- Clamps a meat grinder to a table's edge from below, turned by hand.
- Datum: the jaw's seat on the tabletop, measured downward.
- The frame has a threaded M8 × 1.25 boss from 41.5 to 57 mm.
- A swivelling pad sits on the screw's upper end: 2 mm thick at its middle, with a 4.5 mm hole. Its rim stands 4.7 mm above its back, and nothing may stand above the rim.
- The pad must stay on for good but turn freely. It can only be fitted after the screw is through the boss.
- Tabletops from 15 to 35 mm.
- Clamping force: 940 N in normal use, 2,500 N at worst.
- Kitchen damp, no food contact; 50,000 a year.

A 15 mm top puts the pad's back at 19.7 mm, so the thread has to reach 57 − 19.7 = 37.3 mm. I give it 40 mm, on a 42 mm shank.

At 2,500 N the M8 core carries about 76 MPa. The shoulder under the pad carries about 110 MPa. Mild steel S235 bears both, and it is soft enough to form the end.

That end is a 4 mm spigot, solid through most of the pad and hollow beyond. Once the pad is on, the hollow tip is flared to 6.2 mm. It can't slip back through the 4.5 mm hole, and it ends below the pad's rim. The solid part doesn't swell, so the pad still turns.

The wings span 42 mm: normal clamping takes 1.5 Nm, or 36 N on each. The full 2,500 N takes 4 Nm, which is hard work for fingers.

The screw is drop forged with its wings, then turned, threaded and drilled. Phosphate and oil suffice away from food.

The part in CadQuery (millimetres):

```python
"""Clamp screw. X runs up the screw toward the tabletop, from 0 at the shoulder under the pad.
With spigot = 0 its hollow tip is flared over the pad; any other value gives the straight spigot before flaring, of that length. Within the pad the spigot is solid, and doesn't swell."""

from math import radians, tan
import cadquery as cq

BLEND_R = 3
EDGE_R = 2
M8 = 8
CLAMP_L, NECK_D, CLAMP_HUB_D, CLAMP_WING = 42, 10, 11, (14, 42, 4.5)  # wing: length, span, thickness
PAD_T, PAD_PLAY, TIP_CHAMFER = 2, 0.5, 0.5
SPIGOT_D, HOLLOW_D, PEEN_D, PEEN_T = 4, 2.5, 6.2, 0.5
HOLLOW_POINT = HOLLOW_D / 2 * tan(radians(20))
CLAMP_SHANK = [(-CLAMP_L - (NECK_D - M8) / 2, NECK_D / 2), (-CLAMP_L, M8 / 2), (-TIP_CHAMFER, M8 / 2),
               (0, M8 / 2 - TIP_CHAMFER), (0, SPIGOT_D / 2)]


def turned(*outline, corner=0):
    """A round about X from its outline (x, radius)."""
    start, end = (outline[0][0], 0), (outline[-1][0], 0)
    sketch = cq.Sketch().polygon([start, *[p for p in outline if p[1]], end, start])
    if corner:
        sketch = sketch.vertices("not <Y").fillet(corner).reset()
    return cq.Workplane("XY").placeSketch(sketch).revolve(360, (0, 0, 0), (1, 0, 0))


def paddle(x, length, span, thickness):
    """A flat wing with a rounded rim."""
    return (
        cq.Workplane("XY", origin=(x, 0, -thickness / 2))
        .slot2D(span, length, 90)
        .extrude(thickness)
        .faces("|Z").edges()
        .fillet(0.44 * thickness)
    )


def clamp_head():
    length, span, thick = CLAMP_WING
    start, end = -CLAMP_L - 0.5, -CLAMP_L - length - 2
    hub = turned((end - 0.4, 0), (end, CLAMP_HUB_D / 2), (start, CLAMP_HUB_D / 2), corner=2.5)
    # the wing's roots lie just within the hub's radius
    return (
        hub.union(paddle((start + end - 0.5) / 2, length, span, thick))
        .edges()
        .filter(lambda e: CLAMP_HUB_D / 2 - 1 < abs(e.Center().y) < CLAMP_HUB_D / 2)
        .fillet(EDGE_R)
    )


spigot = 0

r, hollow_r, neck = SPIGOT_D / 2, HOLLOW_D / 2, PAD_T + PAD_PLAY / 2
brim = neck + PEEN_D / 2 - r
flare = [(neck, r), (brim, PEEN_D / 2), (brim + PEEN_T, PEEN_D / 2 - PEEN_T), (neck + PEEN_T / 2, hollow_r)]
tip = [(spigot, r), (spigot, hollow_r)] if spigot else flare
screw = turned((-CLAMP_L - BLEND_R, NECK_D / 2), *CLAMP_SHANK, *tip,
               (PAD_T, hollow_r), (PAD_T - HOLLOW_POINT, 0))

result = screw.union(clamp_head())
```
